Fourteen magnets whirl round the stator of a drone motor at 20,100 rpm. This part holds them in and closes their magnetic circuit. Heights are from the motor's underside.

It hangs from an aluminium top piece: a spigot of 25.94 mm js7 between heights 10.1 and 12.8, under a rim of 27.9 mm. It must stay on without glue down to -10 °C. The magnets are glued inside, with outer faces at radius 12.93, each 4.4 wide, 5 high and 0.28 g, between heights 5.9 and 10.9. They drive about 1.2 T into it. The fixed base below is also 27.9 mm across and its top is at 4.0; the two must never touch. Damp grass is likely. Make 12,000 a year.

It has to conduct flux, so it is mild steel, turned from tube. The bore is 25.9 mm JS7, about 0.02 to 0.06 mm tight on the spigot. Aluminium shrinks more than steel, and at -10 °C that takes off 30 K x 12 x 10⁻⁶ x 26 mm = 0.009 mm, so the ring still grips.

The wall is 1 mm, which brings the outside flush with the rim. Half of each magnet's flux turns either way: 2.2 mm x 1.2 T / 1 mm = 2.6 T in a wall of the magnet's own height. The ring is 8.3 mm high against the magnet's 5 mm, and if the flux spreads over all of it, that falls to about 1.6 T, which mild steel carries.

Its lower edge is at 4.5, so 0.5 mm stays free above the base. Chamfers of 0.3 mm inside both ends lead in the spigot and the magnets. It is painted against rust, since S235 has no defence of its own, but only outside and on the lower edge. In the bore, a coat of 0.03 mm would spoil the press fit and more than fill the 0.02 mm left behind the magnets, so the bore is masked, and the steel that stays bare between and below the magnets gets a thin film of their glue.

CAD program (CadQuery, mm):

```python
"""Rotor ring. z = 0 is its lower edge, 4.5 mm above the motor's underside."""

import cadquery as cq

MOTOR_R = 13.95
LEAD_IN = 0.3
RING_Z = 4.5
RING_TOP = 12.8
RING_WALL = 1

inside, height, c = MOTOR_R - RING_WALL, RING_TOP - RING_Z, LEAD_IN

result = (
    cq.Workplane("XY")
    .circle(MOTOR_R)
    .circle(inside)
    .extrude(height)
    .edges(cq.selectors.RadiusNthSelector(0))
    .chamfer(c)
)
```
